This is the base of a driverless pallet truck's welded chassis, 40 a year, used indoors on damp floors. Measured from the steering axis on the centreline, the skirt around it has its inside 369 mm ahead and 395 mm to each side. The cross wall under the mast stands on it 408 to 416 mm behind. Two support legs, 120 mm wide, start 340 mm behind and 195 mm to each side and run on to the rear; each brings up to 7.5 kN upward, 1204 mm behind the axis. The drive wheel with its gearbox needs a free circle of 150 mm radius. Two casters swivel 130 mm behind and 285 mm to each side, sweeping 88 mm radius. A scanner bracket is screwed down 193 mm ahead, at 20 mm to each side.

Each leg brings 7.5 kN × 0.7 m = 5.3 kN m to the rear edge, so the floor is one 15.88 mm plate of S355, laser-cut and welded to the legs, cross wall and skirt. One flat blank also sets the position of both legs and the skirt.

The leg slots are 120.4 mm wide, which leaves 0.2 mm each side for fitting, and open to the rear. Each leg lies along 162 mm of plate for its weld. The outline keeps 0.2 mm from the skirt in the same way.

The drive well has a radius of 165 mm. The caster wells have 93 mm, 5 mm more than the casters sweep. That leaves a web of 55 mm between drive well and caster well and a rim of 17 mm outside. Two M8 threads, cut straight into the plate, take the scanner bracket without loose nuts underneath.

The model, in CadQuery:

```python
"""Floor."""

from math import cos, radians, sin, tan
import cadquery as cq

PLATE = 6.35
HEAVY = 15.88
WELD_GAP = 0.2
SIDES = (-1, 1)
DRIVE_X = -600  # steering axis
LEG_Y = 195
BODY_HALF = 395
CORNER_X = -152
CORNER_ANGLE = 35
CORNER_R = 75
SKIRT_HALF = BODY_HALF + WELD_GAP + PLATE
SKIRT_TAIL = 68
NOSE_X = -975
NOSE_HALF = 150
NOSE_R = 60
SHOULDER_ANGLE = 40
SHOULDER_R = 200
SCAN_X = -880
FLOOR_Z, WELL_R, CASTER_WELL_R = 25, 165, 93
LEG_W = 120
LEG_START = -260
CASTER_X = -470
CASTER_Y = 285
SCANNER_BACK = 53
BRACKET_SCREW = (34, 20)


def slope(angle):
    return tan(radians(angle))


def mirrored(half):
    """An outline's half followed by its image across the x axis."""
    return [*half, *((x, -y) for x, y in reversed(half))]


SHOULDER_X = NOSE_X + (SKIRT_HALF - NOSE_HALF) / slope(SHOULDER_ANGLE)
BRACKET_X = SCAN_X + SCANNER_BACK

# The rim lies inside the skirt's outer face by the plate and the weld gap
inset = PLATE + WELD_GAP
tail = SKIRT_TAIL - inset * slope(CORNER_ANGLE / 2)
rim = mirrored([
    (CORNER_X + tail * cos(radians(CORNER_ANGLE)), -BODY_HALF + tail * sin(radians(CORNER_ANGLE))),
    (CORNER_X, -BODY_HALF),
    (SHOULDER_X + inset * slope(SHOULDER_ANGLE / 2), -BODY_HALF),
    (NOSE_X + inset, -NOSE_HALF + inset * slope((90 - SHOULDER_ANGLE) / 2)),
])

floor = (
    cq.Workplane("XY", origin=(0, 0, FLOOR_Z))
    .polyline(rim)
    .close()
    .extrude(HEAVY)
)

# Nose, shoulders and rear corners
floor = floor.edges("|Z").edges("<X").fillet(NOSE_R - inset)
floor = floor.edges("|Z").edges(">>X[-3]").fillet(SHOULDER_R - inset)
floor = floor.edges("|Z").edges(">>X[-2]").fillet(CORNER_R)

# Leg slots, wheel wells and bracket screw holes
floor = (
    floor.faces(">Z")
    .workplane(origin=(0, 0, 0))
    .pushPoints([(LEG_START / 2, side * LEG_Y) for side in SIDES])
    .rect(-LEG_START, LEG_W + 2 * WELD_GAP)
    .cutThruAll()
    .pushPoints([(DRIVE_X, 0)])
    .hole(2 * WELL_R)
    .pushPoints([(CASTER_X, side * CASTER_Y) for side in SIDES])
    .hole(2 * CASTER_WELL_R)
    .pushPoints([(BRACKET_X + BRACKET_SCREW[0], side * BRACKET_SCREW[1]) for side in SIDES])
    .hole(8)
)

result = floor
```
